Set flush in a drone's foam deck beside its left wing root, this frame seats a removable hatch and locks the wing. From the frame's front edge, on the hatch's centre line and seat: the hatch is 57 mm wide and 1.2 mm thick, runs from 11.3 to 93.5 mm aft, hooks a 19.4 mm wide tongue under the frame at its front, and is held at 86 mm aft by a captive M3 screw in a 4 mm insert with a 6.4 mm retaining washer. The wing's threaded tongue arrives 6.6 mm below the seat, 17 mm outboard and 21 mm aft, up to 1.1 mm out of place, and is drawn up by an M3 x 8 cap screw with a 9 mm washer at 0.6 N m; the boom's face stands 33 mm outboard. Each year takes 200, used outdoors.

The lock screw decides this part. At 0.6 N m it pulls with about 0.6 / (0.2 x 0.003) = 1,000 N, which foam cannot take, so frame and lock boss are one piece of nylon, printed from powder.

- The screw passes a 5.2 mm hole, which gives the 1.1 mm of float. Under the washer about 42 mm² remain, or 24 MPa.
- The boss is 6.6 mm deep and meets the tongue. Its floor is 2.5 mm thick, which puts the screw's head 0.3 mm below the hatch. A closed hatch therefore keeps the screw from backing out.
- The frame is 2 mm thick. Its front strip rises 1.2 mm to stand level with the hatch and is cut away beneath for the tongue.
- At the rear, an 8 mm boss takes the insert, with a recess of 7.2 x 1 mm for the retaining washer.

The model, in CadQuery:

```python
"""Left side frame."""

import cadquery as cq

BODY_HALF = 128
HATCH_T = 1.2
FRAME_T = 2
SEAM_W = 0.6
SEAM_DEPTH = 0.4
TAB_SIZE = (10, 6, 1.2)
KEEPER_ROOM = (7.2, 1)
INSERT_D = 4
BOSS_D = 8
BOSS_H = 7
SIDE_X = 95  # seat of the left side hatch
SIDE_HALF, SIDE_L, SIDE_STRIP, SIDE_SEAM_Y, SIDE_KNOB_Y = 28.5, 93.5, 11, 4.8, 86
SIDE_OPENING = (23.5, 14, 81)
LOCK_AT = (17, 21)
LOCK_DROP = 6.6
LOCK_FLOAT = 1.1
LOCK_FLOOR = 2.5
WASHER_D = 9


def block(x0, x1, y0, y1, z0, z1):
    return cq.Workplane("XY").box(x1 - x0, y1 - y0, z1 - z0, centered=False).translate((x0, y0, z0))


def side_frame_outline():
    """The side hatch's frame, whose front strip runs out to the boom."""
    x, boom = SIDE_HALF, BODY_HALF - SIDE_X - 0.2
    return [(-x, 0), (boom, 0), (boom, SIDE_STRIP - 2), (x, SIDE_STRIP - 2), (x, SIDE_L), (-x, SIDE_L)]


def make_left_side_frame():
    """Lies under z = 0; its front strip stands flush with the hatch, whose tongue goes under it.

    A boss takes the wing's lock screw, which the closed hatch keeps from backing out.
    """
    half, y0, y1 = SIDE_OPENING
    strip = (
        cq.Workplane("XY")
        .polyline(side_frame_outline()).close()
        .extrude(HATCH_T)
        .cut(block(-SIDE_HALF, SIDE_HALF, SIDE_STRIP, SIDE_L, 0, HATCH_T))
        .cut(block(-SIDE_HALF, SIDE_HALF, SIDE_SEAM_Y - SEAM_W / 2, SIDE_SEAM_Y + SEAM_W / 2, HATCH_T - SEAM_DEPTH, HATCH_T))
    )
    boss = cq.Workplane("XY").center(0, SIDE_KNOB_Y).circle(BOSS_D / 2).extrude(-BOSS_H)
    frame = (
        cq.Workplane("XY")
        .polyline(side_frame_outline()).close()
        .extrude(-FRAME_T)
        .cut(block(-half, half, y0, y1, -FRAME_T, 0))
        .union(strip)
        .cut(block(-TAB_SIZE[0], TAB_SIZE[0], SIDE_STRIP - 5, y0, -FRAME_T, 0))
        .union(boss)
        .pushPoints([(0, SIDE_KNOB_Y)])
        .cboreHole(INSERT_D, KEEPER_ROOM[0], KEEPER_ROOM[1])
    )

    recess = WASHER_D / 2 + LOCK_FLOAT
    lock = (
        cq.Workplane("XY")
        .pushPoints([LOCK_AT])
        .circle(half + 0.2 - LOCK_AT[0])
        .extrude(-LOCK_DROP)
        .union(block(LOCK_AT[0], half + 0.2, y0 - 0.5, LOCK_AT[1] + recess, -LOCK_DROP, 0))
        .union(block(LOCK_AT[0] - recess, LOCK_AT[0], y0 - 0.5, LOCK_AT[1], -LOCK_DROP, 0))
    )
    return (
        frame.union(lock)
        .pushPoints([LOCK_AT])
        .cboreHole(2 * (1.5 + LOCK_FLOAT), 2 * recess, LOCK_DROP - LOCK_FLOOR)
    )


result = make_left_side_frame()
```
